At a robot's wrist, a thick hose conduit must end on a fixed point beside a rotary swivel. This part reaches from the swivel to the conduit's clamp.

Datum: the flat face of the swivel's lug, at the nearer of two holes for M8 screws. The second hole is 28 mm further away from the clamp, on the same line. The lug is 10 mm thick and the screws come through it.
- The clamp's seat is square to that line, 154 mm from the datum, and looks away from the lug.
- The clamp's centre, midway between its screws, is 73 mm to the left, seen from the lug, and 60 mm up, on the lug's side of the face.
- Its two M6 screws are 24 mm apart, on a line that rises outward at 45°.
- The conduit's middle lies 28 mm out from the seat and 35.5 mm beside the screws' line, outward and down. It may tug with 100 N in any direction.

Build 400 a year.

Two faces at right angles, some way apart, make a bent bracket: 6 mm S235, laser-cut, bent once and zinc-plated.

The foot is a strip 40 wide and 192 long that lies against the lug. At its far end it turns up square. Above the bend the upright spreads into a wing that carries the clamp out to the side. The wing starts 12 mm up, where the bend ends, so only the 40 mm strip has to be folded.

All four screws go into threads in the sheet, so nobody needs to hold a nut behind it. A 100 N tug square to the foot bends it over 170 mm to the lug's edge: 17 Nm on a 40 × 6 section is about 71 MPa. A tug away from the lug is worse, as it bends the foot at the nearer screw, where the hole leaves 32 mm of width: 18 Nm is about 95 MPa there. The conduit also lies 98 mm beside the foot's middle, so the same tug twists the foot with 9.8 Nm, about 30 MPa of shear. Together that is about 108 MPa, less than half of the 235 MPa at which S235 yields. The weak spot is the clamp's M6 threads, which stand only 5 mm from the wing's sloping edge and leave 2 mm of metal beside them.

The part in CadQuery (millimetres):

```python
"""Hose arm. An angle whose upright spreads into a wing for the conduit's clamp.

The origin lies at the clamp's seat, under the middle of the foot. x runs toward the lug and z up to the lug's side;
the wing reaches toward -y. The brief's datum is at (154, 0, 6).
The screws are placed from the swivel, where this origin is HOSE_ARM_FACE.
"""

import cadquery as cq

BRACKET_THICK, BEND_R = 6, 6
HOSE_ARM = (192, 30, 40)
HOSE_ARM_FACE = cq.Plane((34, -320, 30), xDir=(0, 1, 0), normal=(-1, 0, 0))
HOSE_ARM_WING = [(20, 12), (20, 46, 6), (-58, 58, 10), (-84, 84, 6), (-117, 51, 8), (-78, 12, 10)]  # across and up its upright
HOSE_ARM_SCREWS = (8, [(154, 0), (182, 0)])  # size, points
CONDUIT_CLIP_FACE = cq.Plane((-32, HOSE_ARM_FACE.origin.y, 103), xDir=(1, 0, -1), normal=(0, -1, 0))
CONDUIT_CLIP_SCREWS = (6, [(-12, 0), (12, 0)])

# The angle, bent square
foot, upright, width = HOSE_ARM
arm = (
    cq.Workplane("XZ")
    .polyline([
        (0, 0), (foot, 0), (foot, BRACKET_THICK),
        (BRACKET_THICK, BRACKET_THICK), (BRACKET_THICK, upright), (0, upright),
    ])
    .close()
    .extrude(width / 2, both=True)
    .edges(cq.selectors.NearestToPointSelector((BRACKET_THICK, 0, BRACKET_THICK)))
    .fillet(BEND_R)
    .edges(cq.selectors.NearestToPointSelector((0, 0, 0)))
    .fillet(BEND_R + BRACKET_THICK)
)

# The wing, with its corners rounded
wing = cq.Workplane("YZ").polyline([p[:2] for p in HOSE_ARM_WING]).close().extrude(BRACKET_THICK)
for y, z, radius in (p for p in HOSE_ARM_WING if len(p) == 3):
    wing = wing.edges(cq.selectors.NearestToPointSelector((BRACKET_THICK / 2, y, z))).fillet(radius)
arm = arm.union(wing)

# The threads through the foot
size, points = HOSE_ARM_SCREWS
arm = arm.cut(cq.Workplane("XY").pushPoints(points).circle(size / 2).extrude(BRACKET_THICK))

# The threads of the conduit's clamp, through the wing
size, points = CONDUIT_CLIP_SCREWS
seats = [HOSE_ARM_FACE.toLocalCoords(CONDUIT_CLIP_FACE.toWorldCoords(p)) for p in points]
arm = arm.cut(
    cq.Workplane("YZ").pushPoints([(p.y, p.z) for p in seats]).circle(size / 2).extrude(BRACKET_THICK)
)

result = arm
```
